- Job: the half of a vacuum valve's upright round wall that carries the side outlet.
- Datum: the wall's axis, with z = 0 at the lower end.
- Other half of the wall: a half tube, 76 mm outside and 72 inside, meeting this part along two straight butt seams in a plane through the axis.
- Below: a 76 mm round floor, welded on at z = 0.
- Above: a flange of 72 mm bore, whose 76.8 mm locating step takes the wall's end at z = 97.5.
- Side outlet: a round stub, 54 mm outside and 50 inside, butt welded square to its axis. Its end is 44 mm from the wall's axis, centred at z = 35 and parallel to the seam plane.
- Load: room pressure outside with vacuum inside, or 1.2 bar absolute inside.
- Air and nitrogen, down to 1e-8 mbar; baked at 150 °C.
- 2,000 a year.

The outlet's joint should be a plain round butt weld, not a saddle-shaped seam. So the neck is drawn out of the wall itself and ends square, 6 mm beyond the wall's crown.

I press the part from 2 mm 304 sheet, which matches the walls at every seam but the neck's. As a closed tube, that wall would buckle at about 2E/(1 − ν²) x (2/76)³ = 7.7 MPa, far above room pressure.

The blank has a slot. The tool forms the half round while a punch draws the neck out of the slot. Its edge stretches 22% in each of two draws, with an anneal between. In all that is 1.22² = 1.49 times, which thins the edge to about 2/√1.49 = 1.6 mm, 0.4 mm less than the program draws and the stub has. The punch sizes the bore to 50 mm, so the step lies outside, and the weld's filler must slope it off. As a tube, the thin edge would buckle at about 2E/(1 − ν²) x (1.6/54)³ = 11 MPa, so it is no weaker than the wall. The tool then trims seams, ends and neck.

The blend is 5 mm outside and 7 mm inside, so the wall is drawn even round the bend; the pressed wall thins toward the neck's edge. Below the neck it leaves 35 − 27 − 5 = 3 mm of plain wall for the floor weld.

CAD program (FreeCAD, mm):

```python
"""Collar. The half of the body's wall that carries the side neck.

Drawn lying down, from the crossing of the two axes: the wall's axis runs along x,
its lower end at x = 35 and its upper end at x = -62.5, and the neck points along +z."""

import FreeCAD as App
import Part
from FreeCAD import Vector

LEG = 70  # crossing of the axes to the face of each of the valve's two pipe flanges; SHELL_Z and FLANGE_Z are heights above the lower face
BORE, WALL = 50, 2
NECK_D = BORE + 2 * WALL
SHELL_D, BLEND, COLLAR_X = 76, 5, 44  # two half shells, so that a plain die draws the neck out of the wall
SHELL_Z = 35
BRANCH_Z = LEG - SHELL_Z
FLANGE_Z = 131.5
SOCKET = 1
SHELL_L = FLANGE_Z + SOCKET - SHELL_Z


def tee(inset):
    """Half the body along x and its blended branch along z, as a solid whose faces lie inset under their skin."""
    body = Part.makeCylinder(SHELL_D / 2 - inset, SHELL_L)
    # turned about y, which keeps the cylinder's seam on the underside, away from the branch
    body.Placement = App.Placement(Vector(BRANCH_Z - SHELL_L, 0, 0), App.Rotation(Vector(0, 1, 0), 90))
    branch = Part.makeCylinder(NECK_D / 2 - inset, COLLAR_X)
    solid = body.fuse(branch)
    crossing = [e for e in solid.Edges if isinstance(e.Curve, Part.BSplineCurve)]
    solid = solid.makeFillet(BLEND + inset, crossing)
    upper = Part.makeBox(2 * LEG, 2 * LEG, LEG, Vector(-LEG, -LEG, 0))
    return solid.common(upper)


collar = tee(0).cut(tee(WALL))

result = collar
Part.show(result)
```
